Job: hold the stator and both bearings of a drone's outer-rotor motor, and pass cooling air up through the winding.

Heights are from the arm tube's axis, on the rotor axis:
- The mount's table is at 31 mm. It is 50 mm long along the arm and 90 mm wide. Four M5 screws come up through it on a 77 mm circle, 30 degrees either side of the crosswise line.
- The stator has a 92 mm bore, starts at 60 mm and is 16 mm high. It is bonded.
- The bearings are 15 x 32 x 9 mm, with their lower faces at 38 and 73 mm. The shaft's lift reaches the lower one from below.
- The turning cap starts at 83.5 mm.

Lift is 340 N, torque 21 N m at peak, and the rotor can tilt with 20 N m. Rain gets in, and the motor runs warm. 600 a year.

Bearings and stator must share one axis, or the air gap closes on one side. That makes this a turned part, in 6061-T6, which also carries heat away from the winding.

A 39 mm tower stands on an 88 mm foot, 7 mm thick. Each bearing is pressed in from its own end against the shoulder of a 30 mm bore. The lower bearing's shoulder is above it, so lift presses the bearing home. The seats are 31.975 mm, to stay tight when the aluminium warms. With 35 mm between bearing centres, 20 N m puts 570 N on each.

The stator sits on a shelf, over a 7 mm high spigot with 0.06 mm of play for the adhesive. Air comes up past the flat ends of the foot. Some goes through eight 21 mm holes in the shelf and cools the stator from inside its bore; the rest passes outside the shelf and up through the winding. The six holes in the foot all lie over the table, so they let no air up from below and mainly save weight.

Peak torque puts 21 / 0.0385 / 4 = 136 N on each M5 thread. Two flats cut the foot to the table's 50 mm and open four of its vents at the side. The seats are masked for anodising.

The model, in FreeCAD:

```python
"""Stator carrier. Each bearing is pressed in from its own end, against the shoulder between them."""

import math
import FreeCAD as App
import Part
from FreeCAD import Vector

SIDES = (-1, 1)  # the two ends of the foot, along the arm
MOUNT_L = 50
TABLE_TOP = 31
FOOT_D, FOOT_TOP, TOWER_D, TOWER_TOP, MOTOR_PCD = 88, 38, 39, 82.5, 77
STATOR_LOW = 60
STATOR_BORE = 92
SEAT_H = 7
VENT_D = 21
VENT_PCD = 63
FOOT_VENTS = 6
SHELF_VENTS = 8
BEARING = (15, 32, 9)  # 6002-2RS C3, ISO 15
BEARING_Z, BEARING_SEAT = (38, 73), BEARING[1] - 0.025  # P7's mean grip on the ring; it stays tight in warm aluminium
TOWER_BORE = 30


def sin(angle):
    return math.sin(math.radians(angle))


def cos(angle):
    return math.cos(math.radians(angle))


def polar(radius, angle):
    return radius * cos(angle), radius * sin(angle)


def turned(profile):
    """A solid about z from its half section (radius, z)."""
    points = [Vector(r, 0, z) for r, z in profile]
    face = Part.Face(Part.makePolygon([*points, points[0]]))
    return face.revolve(Vector(0, 0, 0), Vector(0, 0, 1), 360)


MOTOR_SCREWS = [polar(MOTOR_PCD / 2, angle) for angle in (60, 120, 240, 300)]
CARRIER_OUTSIDE = [(FOOT_D / 2, TABLE_TOP), (FOOT_D / 2, FOOT_TOP), (TOWER_D / 2, FOOT_TOP), (TOWER_D / 2, STATOR_LOW - 1),
                   (STATOR_BORE / 2 + 2, STATOR_LOW - 1), (STATOR_BORE / 2 + 2, STATOR_LOW), (STATOR_BORE / 2 - 0.03, STATOR_LOW),
                   (STATOR_BORE / 2 - 0.03, STATOR_LOW + SEAT_H - 0.5), (STATOR_BORE / 2 - 0.5, STATOR_LOW + SEAT_H),
                   (TOWER_D / 2, STATOR_LOW + SEAT_H), (TOWER_D / 2, TOWER_TOP)]
LOWER_SEAT = [(BEARING_SEAT / 2 + 0.5, TABLE_TOP), (BEARING_SEAT / 2 + 0.5, BEARING_Z[0] - 1), (BEARING_SEAT / 2, BEARING_Z[0]),
              (BEARING_SEAT / 2, BEARING_Z[0] + BEARING[2]), (TOWER_BORE / 2, BEARING_Z[0] + BEARING[2])]
UPPER_SEAT = [(BEARING_SEAT / 2 + 0.5, TOWER_TOP), (BEARING_SEAT / 2, TOWER_TOP - 0.5), (BEARING_SEAT / 2, BEARING_Z[1]),
              (TOWER_BORE / 2, BEARING_Z[1])]
CARRIER_BORES = [*[Part.makeCylinder(VENT_D / 2, FOOT_TOP - TABLE_TOP, Vector(*polar(VENT_PCD / 2, 360 / FOOT_VENTS * (k + 0.5)), TABLE_TOP))
                   for k in range(FOOT_VENTS)],
                 *[Part.makeCylinder(VENT_D / 2, SEAT_H + 1, Vector(*polar(VENT_PCD / 2, 360 / SHELF_VENTS * k), STATOR_LOW - 1))
                   for k in range(SHELF_VENTS)],
                 *[Part.makeCylinder(5 / 2, FOOT_TOP - TABLE_TOP, Vector(x, y, TABLE_TOP)) for x, y in MOTOR_SCREWS]]

part = turned([*CARRIER_OUTSIDE, *UPPER_SEAT, *LOWER_SEAT[::-1]])
part = part.cut(CARRIER_BORES)
for end in SIDES:  # the foot ends with the mount's table
    corner = Vector(end * (MOUNT_L + FOOT_D) / 2 - FOOT_D / 2, -FOOT_D / 2, TABLE_TOP)
    part = part.cut(Part.makeBox(FOOT_D, FOOT_D, FOOT_TOP - TABLE_TOP, corner))

result = part.removeSplitter()
Part.show(result)
```
